Where a 6 mm mains cord leaves a kitchen stirrer's housing, it needs protection from the edge and from sharp bending. The housing's cover has a 2.2 mm wall there with a notch 11 mm wide, round at the top and open at the bottom. When the cover goes on, the flat rim of the part below closes the notch, 5.5 mm under the cord's axis. A separate clamp inside takes the pull on the cord. Steam must not find an easy way in, and the wall runs at about 75 °C. The quantity is 3,000 a year.

The notch is open at the bottom, so the sleeve can be threaded on the cord first and then caught as the cover comes down. Its neck copies the notch: 11 mm wide, round on top and flat below, where it sits on the rim. The flat also keeps it from turning.

Flanges 14 mm wide and 2.5 mm thick stand each side of the wall, with 0.2 mm of play. They hold the sleeve in place and cover the joint against steam at the notch's sides and top. Below, they end level with the neck, so along the rim only the flat's contact keeps steam out.

Outside, a tail 19 mm long narrows from 10 to 9 mm, so the cord bends over a length instead of at the wall. A 10 mm ring ends it. The bore is 6 mm, to lie close on the cord.

The material is a thermoplastic elastomer, soft enough to bend with the cord and mouldable without a curing step. The mould parts along the axis, round a sliding pin that forms the bore.

The part in CadQuery (millimetres):

```python
"""Cord sleeve. Its two flanges catch the cover's wall; x = 0 is that wall's outside."""

from math import radians, tan
import cadquery as cq

COVER_WALL = 2.2
CORD_D = 6
NECK_D = 11
FLANGE_D = 14
FLANGE_T = 2.5
SLEEVE_L = 19
SLEEVE_D = 10


def post(d, height, angle=0.5):
    """A drafted boss, d across at its tip."""
    base_r = d / 2 + height * tan(radians(angle))
    return (
        cq.Workplane("XZ")
        .polyline([(0, 0), (base_r, 0), (d / 2, height), (0, height)])
        .close()
        .revolve(360, (0, 0, 0), (0, 1, 0))
    )


def arch_plan(x, d):
    """A round-topped outline about the cord, flat where it sits on the rim of the part below."""
    return (
        cq.Workplane("YZ", origin=(x, 0, 0))
        .moveTo(-d / 2, -NECK_D / 2)
        .lineTo(d / 2, -NECK_D / 2)
        .lineTo(d / 2, 0)
        .threePointArc((0, d / 2), (-d / 2, 0))
        .close()
    )


neck = COVER_WALL + 0.2
sleeve = (
    arch_plan(-FLANGE_T, FLANGE_D).extrude(FLANGE_T)
    .union(arch_plan(0, NECK_D).extrude(neck))
    .union(arch_plan(neck, FLANGE_D).extrude(FLANGE_T))
    .union(post(SLEEVE_D - 1, SLEEVE_L, 1.5).rotate((0, 0, 0), (0, 1, 0), -90))
    .union(cq.Workplane("YZ", origin=(-SLEEVE_L, 0, 0)).circle(SLEEVE_D / 2).extrude(FLANGE_T))
    .cut(cq.Workplane("YZ").circle(CORD_D / 2).extrude(1.5 * SLEEVE_L, both=True))
)

result = sleeve
```
